We need the reference port of a differential pressure gauge: a straight gas line from the sensor's cover to the customer's fitting. Measure everything along the tube axis from the middle of the housing.

- Cover: 316L, with a stub 6.35 mm outside that ends at 2 mm. We will bore it to match your part. The joint must be gas-tight for good, as the sensor is never opened. The cover hangs on a web of 1.5 mm sheet steel, screwed to the housing.
- Signal board: an 8 mm hole at 19.5 to 21.1 mm.
- Housing: ends at 34.95 mm, where the port leaves through a 6.7 mm round opening.
- Customer: 1/4 inch compression fittings or quick couplings. The mouth lies at 60.35 mm, and at least 22 mm before it must be straight and free.

It holds clean, dry nitrogen at up to 275 kPa, indoors at 0 to 50 °C. A sideways force of 100 N at the mouth may cause neither a leak nor a lasting bend. We build 3,000 a year, with one in each gauge.

A hand on the mouth decides the wall; the gas hardly loads it, at 0.275 × 4.55 / (2 × 0.9) = 0.7 MPa.

The fittings fix the outside at 6.35 mm. With a 4.55 mm bore the wall is 0.9 mm and the section modulus 18.5 mm³. The stub alone cannot hold the tube: at the joint, 100 N would give 100 × 58.35 / 18.5 = 315 MPa, far above the 170 MPa yield of annealed 316L. But after (6.7 - 6.35) / 2 = 0.175 mm the tube leans on the housing's opening, where the force gives 100 × 25.4 / 18.5 = 137 MPa. On a rigid cover the opening would take 70 N, by the tube's deflection, and leave (5835 - 70 × 32.95) / 18.5 = 191 MPa at the joint, still too much. The cover's sheet web gives, though: a tilt of only 0.05° raises the 70 N to 94 N and lowers the joint to 148 MPa. A 0.7 mm wall would reach 160 MPa at the opening, close to yield. The margin is thin, so the side load is to be tested.

Dry nitrogen does not call for a nickel alloy, and 316L welds to the cover without a change of metal.

The part is drawn tube, sawn to 58.35 mm and faced. The inner end stays square, so that the full wall meets the stub for a butt weld. The mouth has 0.25 mm chamfers inside and out, which remove the burr left by facing and lead the tube into a fitting. From housing to mouth, 25.4 mm is free.

The model, in build123d:

```python
"""Pr tube, the reference port. Its z runs from the joint with the stub, 2 mm from the middle of the housing, out to the mouth."""

from build123d import *

OVER_TUBES, TUBE_D, TUBE_BORE, TUBE_CHAMFER = 120.7, 6.35, 4.55, 0.25
STUB_L = 2
LID_X = 0  # the Pr cover's outer face
PR_TUBE_L = OVER_TUBES / 2 + LID_X - STUB_L


def turned(*profile):
    """A section of (diameter, z) turned about z."""
    with BuildPart() as part:
        with BuildSketch(Plane.XZ):
            Polygon([(d / 2, z) for d, z in profile], align=None)
        revolve(axis=Axis.Z)
    return part.part


length = PR_TUBE_L

c = TUBE_CHAMFER

result = turned((TUBE_BORE, 0), (TUBE_D, 0), (TUBE_D, length - c), (TUBE_D - 2 * c, length), (TUBE_BORE + 2 * c, length), (TUBE_BORE, length - c))
```
